Turning this part raises and lowers a mower's cutting unit. It hangs in a fixed plastic housing; heights count down from the underside of the housing's roof.

- The roof is 3 mm thick with an 18.3 mm hole. A hand knob sits above it, on a seat 14 to 20 mm above the roof's underside, held by one 2.9 mm tapping screw from above. It must fit in one position only.
- The cutting unit carries a nut with four lugs on a helix of 42 mm lead. They reach in to a radius of 33.25 mm, where they are 5.5 mm high, from a bore of 35.25 mm radius, where they are 7.8 mm high.
- The lugs travel from 44 to 9 mm down, in under one turn.
- At the top setting a motor 57 mm across rises to 52 mm down.
- A leaf spring with 28 degree flanks, 22 mm off the axis, settles 5.2 mm down. It must hold every 60 degrees.
- Load: 60 N downwards, with shock.
- Dry running, 8,000 a year.

The nut slides on this part without grease, so I mould it in acetal. Four side slides form the thread, which makes even a steep four-start helix cheap to repeat.

The core is 33 mm in radius, with four ridges 2 mm high that fit between the lugs with 0.25 mm of play on each flank. A lead of 42 mm at that radius is a helix of 11 degrees. That is close to the limit of self-locking, so the top face has six radial grooves, 1.2 mm deep with 28 degree sides, for the leaf spring.

The body is a hollow bell, because the motor's end comes up 2 mm inside it at the top setting. The hollow also keeps the bell's wall thin, from 2.3 mm at the foot to 2.6 mm at the top.

An 18 mm shaft passes the roof, with a groove for a circlip that hangs the load on the roof. A 25 mm shoulder below leaves 0.2 mm of play. The knob's seat is a 9 mm square with one corner cut off.

The model, in build123d:

```python
"""Height screw. It hangs by its circlip from the roof of its housing, the drum. The leaf spring drops into the grooves of its top. z runs up from the ground; the underside of the roof is at z = 207 (DRUM_ROOF)."""

import math
from build123d import *

def tan(degrees):
    return math.tan(math.radians(degrees))


SMALL_PILOT = 2.3
CUT_HIGH = 60
CUT_SET = 39
NOTCHES = 6  # 60 degrees apart: 7 mm of cutting height each
LEAD = 42
STARTS = 4
THREAD_R = 33
THREAD_DEPTH = 2
THREAD_BASE = 4.8
NUT_LUGS_Z = 138
NUT_TOP = 147
DRUM_ROOF = CUT_HIGH + NUT_TOP
DRUM_WALL = 3
DRUM_TOP = DRUM_ROOF + DRUM_WALL
SCREW_FOOT, SCREW_TOP, SCREW_WALL, SHAFT_D, SHAFT_END, SQUARE, SQUARE_END = 153, 203, 2.6, 18, 221, 9, 227  # height screw
THREAD_ENDS = (-225, 180)  # degrees: each ridge ends blunt
CLIP_GROOVE_D, CLIP_GROOVE = 17, 1.3  # for a circlip DIN 471 18 x 1.2
DETENT_R = 22
DETENT_ANGLE = 28
DETENT_DEPTH = 1.2
UP = (Align.CENTER, Align.CENTER, Align.MIN)


def bends_of(corners):
    """At each corner: its point, the ways in and out, and the angle between them."""
    points = [Vector(c[0], c[1]) for c in corners]
    ways = [(b - a).normalized() for a, b in zip(points, points[1:] + points[:1])]
    return [(p, a, b, math.atan2(a.cross(b).Z, a.dot(b))) for p, a, b in zip(points, ways[-1:] + ways, ways)]


def grown(corners, grow):
    """Corners (x, y, radius), counter-clockwise, grown all round."""
    tips = [(p + Vector(a.Y + b.Y, -a.X - b.X) * grow / (1 + a.dot(b)), turn) for p, a, b, turn in bends_of(corners)]
    return [(tip.X, tip.Y, r and max(r + math.copysign(1, turn) * grow, 0.6)) for (tip, turn), (_, _, r) in zip(tips, corners)]


def outline(corners, grow=0.0):
    """A face through rounded corners."""
    corners, edges = grown(corners, grow), []
    for (tip, a, b, turn), (_, _, radius) in zip(bends_of(corners), corners):
        reach = radius * abs(math.tan(turn / 2))
        edges.append((tip - a * reach, tip + b * reach, a))
    rim = [Edge.make_line(edges[k - 1][1], start) for k, (start, _, _) in enumerate(edges)]
    rim += [Edge.make_tangent_arc(start, way, end) for start, end, way in edges if (end - start).length > 1e-6]
    return Face(Wire(rim))


def prism(corners, wide, narrow, draft=1.0, grow=0.0, plane=Plane.XY):
    """The outline at height wide, drawn in by the draft as far as height narrow."""
    face = outline(corners, grow)
    face = plane.offset(wide) * (face if (face.normal_at().Z > 0) == (narrow > wide) else -face)
    way = plane.z_dir * (narrow - wide)
    return Solid.extrude_taper(face, way, draft) if draft else Solid.extrude(face, way)


def peg(d, wide, narrow, at=(0, 0), draft=0.5, plane=Plane.XY):
    """A round boss or core pin, d across at height wide."""
    base = Plane(plane.from_local_coords((*at, wide)), plane.x_dir, plane.z_dir * math.copysign(1, narrow - wide))
    length = abs(narrow - wide)
    return Solid.make_cone(d / 2, d / 2 - length * tan(draft), length, base) if draft else Solid.make_cylinder(d / 2, length, base)


def turned(profile, at=(0, 0)):
    """A solid of revolution about z through profile (r, z)."""
    section = Face(Wire.make_polygon([(r, 0, z) for r, z in profile]))
    return Pos(*at) * Solid.revolve(section, 360, Axis.Z)


def cut(*shapes):
    add(shapes, mode=Mode.SUBTRACT)


def ring_of(shape, count, start=0.0):
    return [Rot(0, 0, start + 360 * k / count) * shape for k in range(count)]


def bores(d, places, z0, z1, draft=0.0):
    cut(*[peg(d, z0, z1, at, draft) for at in places])


def ridge(root, crest, z, start, end):
    """A helical ridge from angle start to angle end. root, crest: radius and height of its section; z: where it crosses the x axis."""
    z += LEAD * start / 360
    section = Face(Wire.make_polygon([(r, 0, z + s * high / 2) for (r, high), s in ((root, -1), (crest, -1), (crest, 1), (root, 1))]))
    path = Edge.make_helix(LEAD, LEAD * (end - start) / 360, THREAD_R, (0, 0, z))
    return Rot(0, 0, start) * Solid.sweep(section, Wire([path]), is_frenet=True)


def thread_at(radius):
    """The radius, and the height of the screw's ridge there; its flanks lean 30 degrees."""
    return radius, THREAD_BASE - 2 * (radius - THREAD_R) * tan(30)


def square(wide, narrow, grow=0.0):
    """The knob's seat; one cut corner clocks the pointer."""
    half = SQUARE / 2
    return prism([(-half, -half, 0), (half, -half, 0), (half, half - 2.5, 0), (half - 2.5, half, 0), (-half, half, 0)], wide, narrow, 0.6, grow)


def screw_hollow():
    inner, under = THREAD_R - SCREW_WALL, SCREW_TOP - 3
    return turned([(0, SCREW_FOOT), (inner + 0.3, SCREW_FOOT), (inner - 0.2, under), (9.6, under), (9.5, DRUM_ROOF - 3), (6.1, DRUM_ROOF - 3), (5.9, SHAFT_END - 3.5), (0, SHAFT_END - 3.5)])


def make_ring(bore, outside, high):
    with BuildPart() as ring:
        Cylinder(outside / 2, high, align=UP)
        if bore:
            Hole(bore / 2)
    return ring.part


zero = CUT_SET + NUT_LUGS_Z + LEAD / STARTS / 2
start = ridge(thread_at(THREAD_R - 0.5), thread_at(THREAD_R + THREAD_DEPTH), zero, *THREAD_ENDS)
reach = 2 / tan(DETENT_ANGLE)
groove = prism([(0, SCREW_TOP - DETENT_DEPTH, 0), (reach, SCREW_TOP - DETENT_DEPTH + 2, 0), (-reach, SCREW_TOP - DETENT_DEPTH + 2, 0)], DETENT_R - 6, DETENT_R + 6, 0, plane=Plane.YZ)
with BuildPart() as screw:
    add(peg(2 * THREAD_R, SCREW_FOOT, SCREW_TOP, draft=0.2))
    add(ring_of(start & peg(3 * THREAD_R, SCREW_FOOT, SCREW_TOP, draft=0), STARTS))
    cut(*ring_of(groove, NOTCHES))
    add([peg(25, SCREW_TOP, DRUM_ROOF - 0.2, draft=1), peg(SHAFT_D, SCREW_TOP, SHAFT_END, draft=0)])
    chamfer(screw.edges().sort_by(Axis.Z)[-1], 0.6)
    cut(Pos(0, 0, DRUM_TOP - 0.1) * make_ring(CLIP_GROOVE_D, 2 * SHAFT_D, CLIP_GROOVE))
    add(square(SHAFT_END, SQUARE_END))
    cut(screw_hollow())
    bores(SMALL_PILOT, [(0, 0)], SQUARE_END, SQUARE_END - 7.8)

result = screw.part
```
